This piece joins a drone's slim neck to its wide base and covers the video board. Datum: centre line and floor, in mm.

- Above: a hexagonal neck, 16 across flats, ends 43.4 high, with a socket 14 across flats and 2 deep. Two 1.4 screws go up into it at (±4.3, 0), and six leads come down between.
- Below: a hexagonal base, 54.8 across flats, meets it 9.5 high. Four 1.4 screws rise 3 past the joint at (±13, ±22.6).
- Front, toward -y: a camera barrel 4.7 across, axis 8.5 high, front face 27 out.
- Sides at ±30°, 150° and 210°: lamp lenses 17 x 3.3, centred 9.4 high.
- Inside: a warm board, 21.2 x 24.8, 16 high.
- Outside, when the drone is folded: four propeller noses come in on the diagonals to 15.2 from the centre line, 23.3 high.

It carries the 10.5 g cell in flight and in falls. Dry use. 50,000 a year.

The folded propellers set the profile. The body stays slim down to 26.7 mm, where it is 21.6 mm across flats, and only then spreads to the 54.8 mm rim. Six sides continue the neck and the base.

I mould it in ABS with 1 mm walls, parted at the rim's joint. The core fills the wide end, and one slide makes the camera's hole. A 13.8 mm spigot enters the neck's socket. Its deck has two 1.6 mm screw holes and a 5 x 11.4 mm duct for the leads. The screws are driven from below, up through the open flare.

The camera's axis lies below the joint, so a 7 mm wide tongue reaches down to carry it. The lens windows are split at the joint, which lets the lenses be laid in before closing. Four bosses take the base's screws. Round the warm board, 24 vents of 1.2 mm run upright, so the mould forms them without slides.

CAD program (build123d, mm):

```python
"""Flared body."""

import functools
import math
from build123d import *

WALL = 1
DRAFT = 1.0
GAP, LEAD_IN = 0.1, 0.3  # between mouldings that are fixed to each other, and the chamfer that guides them together
FACE_ANGLES = (-90, -30, 30, 90, 150, 210)  # the six sides of column and base
SCREW_PILOT = 1.1
SCREW_CLEAR = 1.6
BOSS_D = 3.1
SHORT_L = 4


def polar(radius, angle):
    return radius * math.cos(math.radians(angle)), radius * math.sin(math.radians(angle))


COLUMN_A, COLUMN_SEAM = 8, 43.4  # half the width across flats
COLUMN_SCREW_X, SPIGOT_H, DUCT_W, DUCT_L = 4.3, 2, 5, 11.4
DECK_Z = COLUMN_SEAM + SPIGOT_H
FLARE = [(COLUMN_A, COLUMN_SEAM), (8.9, 34.5), (10.8, 26.7), (16.3, 18.5)]
RIM_TOP = (26.8, 12.3)
RIM_SEAM = (27.4, 9.5)
RIM_BLEND, RIDGE_BLEND = 1.5, 0.8  # round the top of the rim, and down the six ridges of column, flare and base
VENT_X, VENT_D, VENT_PITCH, VENTS = 19.2, 1.2, 3, 4
LAMP_ANGLES = (-30, 30, 150, 210)
LENS_L = 17
LENS_H = 3.3
LENS_Z = 9.4
LENS_BACK = 25.3
CAMERA_Z, CAMERA_HOLE, CAMERA_RING, CAMERA_TAB = 8.5, 4.8, 6.2, 7
CAMERA_FRONT = 27
CAMERA_BARREL = 3.4
BASE_SCREWS = [(x, y) for x in (-13, 13) for y in (-22.6, 22.6)]


def outline(corners):
    """A polygon; a corner's third number is its radius."""
    area = sum(a[0] * b[1] - a[1] * b[0] for a, b in zip(corners, corners[1:] + corners[:1]))
    with BuildSketch() as sketch:
        Polygon(*[c[:2] for c in (corners if area > 0 else corners[::-1])], align=None)
        for x, y, *radius in corners:
            if radius:
                fillet(sketch.vertices().sort_by_distance((x, y, 0))[0], radius[0])
    return sketch.sketch


def oblong(x0, x1, width, y=0):
    return outline([(x0, y - width / 2), (x1, y - width / 2), (x1, y + width / 2), (x0, y + width / 2)])


def hexagon(apothem, turn=0, x=0, radius=None):
    corners = [polar(apothem / math.cos(math.radians(30)), turn + 60 * k) for k in range(6)]
    return outline([(x + a, b, radius) if radius else (x + a, b) for a, b in corners])


def square(half, turn=0):
    return outline([polar(half * math.sqrt(2), turn + 45 + 90 * k) for k in range(4)])


def prism(sketch, z0, z1, angle=0, true_at=None):
    """The sketch from z0 up to z1, narrowing upward by angle, and at its true size at z0 or true_at."""
    with BuildPart() as body:
        extrude(Pos(0, 0, z0) * sketch, z1 - z0, dir=(0, 0, 1))
        if angle:
            sides = [f for f in body.faces() if abs(f.normal_at().Z) < 0.5]
            draft(sides, Plane.XY.offset(z0 if true_at is None else true_at), angle)
    return body.part


def post(x, y, d, z0, z1, angle=0):
    """A round boss or core pin, d across at z0 and narrowing toward z1 by angle."""
    plane = Plane((x, y, z0), x_dir=(0.6, 0.8, 0), z_dir=(0, 0, 1 if z1 > z0 else -1))
    if angle:
        return Solid.make_cone(d / 2, d / 2 - abs(z1 - z0) * math.tan(math.radians(angle)), abs(z1 - z0), plane)
    return Solid.make_cylinder(d / 2, abs(z1 - z0), plane)


def across(sketch, width, plane=Plane.XZ):
    """A side view, drawn out to width."""
    with BuildPart() as body:
        extrude(plane * sketch, width / 2, both=True)
    return body.part


def turned(shape, angles):
    return [Rot(0, 0, a) * shape for a in angles]


def six_sided(half_profile):
    """A six-sided body, from the section through the middle of one side."""
    with BuildPart() as body:
        add(Rot(0, 0, FACE_ANGLES[0]) * across(half_profile, 80))
        for angle in FACE_ANGLES[1:3]:
            add(Rot(0, 0, angle) * across(half_profile, 80), mode=Mode.INTERSECT)
    return body.part


def duct():
    return Rot(0, 0, 90) * oblong(-DUCT_L / 2, DUCT_L / 2, DUCT_W)


def flare_section(inset=0):
    """Through the middle of two opposite sides: the outside, or the room inside it."""
    top, upper, lower, crease = FLARE
    with BuildSketch() as section:
        with BuildLine():
            neck = ThreePointArc(top, upper, lower)
            TangentArc(lower, crease, tangent=neck % 1)
            Polyline(crease, RIM_TOP, RIM_SEAM, (RIM_SEAM[0] + 0.6, 6.5), (0, 6.5), (0, 47), (top[0] - 0.06, 47), top)
        make_face()
        fillet(section.vertices().sort_by_distance((*RIM_TOP, 0))[0], RIM_BLEND)
        mirror(about=Plane.YZ)
        if inset:
            offset(amount=-inset, kind=Kind.INTERSECTION)
        add(outline([(-30, RIM_SEAM[1]), (30, RIM_SEAM[1]), (30, COLUMN_SEAM), (-30, COLUMN_SEAM)]), mode=Mode.INTERSECT)
    return section.sketch


def side_plane(angle, distance, z):
    """Faces out from the side at that angle; its x runs along the rim and its y up."""
    return Plane((*polar(distance, angle), z), x_dir=(*polar(1, angle + 90), 0), z_dir=(*polar(1, angle), 0))


def lens_outline(more=0):
    return outline([(x * (LENS_L / 2 + more), y * (LENS_H / 2 + more), 1.2) for x, y in ((-1, -1), (1, -1), (1, 1), (-1, 1))])


def lens_windows():
    with BuildPart() as windows:
        for angle in LAMP_ANGLES:
            extrude(side_plane(angle, LENS_BACK + 0.2, LENS_Z) * lens_outline(GAP / 2), 4)
    return windows.part


def camera_tab(more, back):
    """The tongue of the flared body that carries the camera."""
    half = CAMERA_TAB / 2 + more
    with BuildSketch() as face:
        Circle(half)
        add(oblong(-half, half, 3, 1.5))
    with BuildPart() as tab:
        extrude(side_plane(-90, back, CAMERA_Z) * face.sketch, RIM_SEAM[0] - 0.1 + 9 * more - back)
    return tab.part


def camera_hole(end=30):
    with BuildPart() as hole:
        with BuildSketch(side_plane(-90, CAMERA_FRONT - CAMERA_BARREL + 1, CAMERA_Z)):
            Circle(CAMERA_HOLE / 2)
        extrude(amount=end - CAMERA_FRONT + CAMERA_BARREL - 1)
        with BuildSketch(side_plane(-90, RIM_TOP[0] + 0.1, CAMERA_Z)):
            Circle(CAMERA_RING / 2)
        extrude(amount=end - RIM_TOP[0] - 0.1)
    return hole.part


def vents():
    row = [post(VENT_X, VENT_PITCH * (k - (VENTS - 1) / 2), VENT_D, 13, 20) for k in range(VENTS)]
    return [vent for hole in row for vent in turned(hole, FACE_ANGLES)]


@functools.cache
def make_flared_body():
    with BuildPart() as body:
        add(six_sided(flare_section()))
        fillet([e for e in body.edges() if abs((e @ 0).Z - (e @ 1).Z) > GAP], RIDGE_BLEND)
        add(prism(hexagon(COLUMN_A - WALL - GAP), COLUMN_SEAM, DECK_Z, DRAFT))  # spigot
        chamfer(body.edges().group_by(Axis.Z)[-1], LEAD_IN)
        add(six_sided(flare_section(WALL)) - prism(square(20), COLUMN_SEAM - WALL, 50), mode=Mode.SUBTRACT)
        add([prism(hexagon(COLUMN_A - 2 * WALL - GAP), COLUMN_SEAM - 2, DECK_Z - WALL), prism(duct(), COLUMN_SEAM, DECK_Z + 1)], mode=Mode.SUBTRACT)
        add([post(side * COLUMN_SCREW_X, 0, SCREW_CLEAR, COLUMN_SEAM, DECK_Z + 1) for side in (1, -1)], mode=Mode.SUBTRACT)
        for x, y in BASE_SCREWS:
            add(post(x, y, BOSS_D, RIM_SEAM[1], 16, -DRAFT) & six_sided(flare_section(WALL / 2)))
            add(post(x, y, SCREW_PILOT, RIM_SEAM[1], RIM_SEAM[1] + SHORT_L - 0.4), mode=Mode.SUBTRACT)
        add(camera_tab(0, RIM_SEAM[0] - 1.6) & (prism(square(40), 0, RIM_SEAM[1]) + six_sided(flare_section())))
        add([camera_hole(), lens_windows(), *vents()], mode=Mode.SUBTRACT)
    return body.part


result = make_flared_body()
```
